- The vertical arm of a sprue picker; it travels 650 mm and can be swung level.
- Datum: foot end, on the arm's centreline.
- Rail: 15 mm wide, on the face at x −12.5, from 58 to 949 mm up and flush with the top; fifteen M4 screws at 60 mm pitch, the first at 83.5.
- Foot plate: M5 at (−7.5, −15), (7.5, −15), (−7.5, 15). Top bracket: M5 at the first two.
- Lock bar on the face at y 20: M5 at x −7.5, heights 35 and 85.
- Three 4 mm hoses and a 3 mm lead run down inside, near (4, 12), and leave toward +x about 36 mm up.
- A cylinder stands 27 mm in front of the centreline, toward −y. Nearer still are two carriage plates that the arm slides past: their edges lie at y −22.
- Pull of 129 N along x, 1.05 m below the lower guide block; swung level, 45 N m.
- 400 yearly.

A long, straight, light part with hoses inside suits an extrusion, and 400 lengths a year carry a simple die. I choose 6063-T6, 25 × 40 mm with 2.5 mm walls, cut to 949 mm.

The die also forms what the screws need. Three corners are thickened. Two have 4.2 mm ports, ready for M5 threads at both ends; the third is solid, because the lock bar's screws cross it. The fourth stays open for the hoses. A rib behind the rail gives the M4 threads 7.5 mm of metal.

The pull is the worst load: 129 × 1.05 = 135 N m across the narrow side. Without counting the steel rail that is about 50 MPa, which the alloy bears. Stiffness is the weaker point: the arm alone would bend about 20 mm at the jaws, and the screwed-on rail reduces that.

An 18 mm hole, 36 mm up, lets the hoses out.

CAD program (CadQuery, mm):

```python
"""Arm."""

import cadquery as cq

ARM_W, ARM_D = 25, 40
RAIL_PITCH = 60
ARM_Z, ARM_TOP, RAIL_Z = 381, 1330, 439
ARM_WALL, RAIL_RIB, ARM_PORTS, ARM_EXIT = 2.5, (7.5, 9), [(-7.5, -15), (7.5, -15), (-7.5, 15)], (8, 36, 18)
CATCH_BOLT_ZS = (35, 85)

ARM_L, RAIL_L = ARM_TOP - ARM_Z, ARM_TOP - RAIL_Z
RAIL_BOLTS = [RAIL_L % RAIL_PITCH / 2 + k * RAIL_PITCH for k in range(RAIL_L // RAIL_PITCH + 1)]
CATCH_BOLTS = [(ARM_PORTS[2][0], z) for z in CATCH_BOLT_ZS]

room = (
    cq.Workplane("XY")
    .rect(ARM_W - 2 * ARM_WALL, ARM_D - 2 * ARM_WALL)
    .extrude(ARM_L)
    .cut(cq.Workplane("XY").pushPoints(ARM_PORTS).rect(9, 9).extrude(ARM_L))
    .cut(cq.Workplane("XY").center(-ARM_W / 2, 0).rect(2 * RAIL_RIB[0], RAIL_RIB[1]).extrude(ARM_L))
    .edges("|Z")
    .fillet(1.5)
)

# the third corner is solid, for the lock catch's screws
ports = cq.Workplane("XY").pushPoints(ARM_PORTS[:2]).circle(2.1).extrude(ARM_L)

# M5 threads in the ends; the blind one ends in the drill's point
bottom_taps = cq.Workplane("XY").pushPoints(ARM_PORTS[:2]).circle(5 / 2).extrude(16)
top_taps = cq.Workplane("XY", origin=(0, 0, ARM_L)).pushPoints(ARM_PORTS[:2]).circle(5 / 2).extrude(-13)
blind_tap = (
    cq.Workplane("XZ", origin=(*ARM_PORTS[2], 0))
    .polyline([(0, 0), (2.5, 0), (2.5, 16), (2.1, 16), (2.1, 17.6), (0, 18.86)])
    .close()
    .revolve(360, (0, 0, 0), (0, 1, 0))
)

# M4 for the rail, M5 for the lock catch, and the exit hole
rail_taps = (
    cq.Workplane("YZ", origin=(-ARM_W / 2, 0, RAIL_Z - ARM_Z))
    .pushPoints([(0, z) for z in RAIL_BOLTS])
    .circle(4 / 2)
    .extrude(RAIL_RIB[0])
)
catch_taps = cq.Workplane("XZ", origin=(0, ARM_D / 2, 0)).pushPoints(CATCH_BOLTS).circle(5 / 2).extrude(9.5)
arm_exit = (
    cq.Workplane("YZ", origin=(ARM_W / 2, *ARM_EXIT[:2]))
    .circle(ARM_EXIT[2] / 2)
    .extrude(-(ARM_WALL + 1))
)

result = (
    cq.Workplane("XY")
    .rect(ARM_W, ARM_D)
    .extrude(ARM_L)
    .edges("|Z")
    .fillet(1.5)
    .cut(room)
    .cut(ports)
    .cut(bottom_taps)
    .cut(blind_tap)
    .cut(top_taps)
    .cut(rail_taps)
    .cut(catch_taps)
    .cut(arm_exit)
)
```
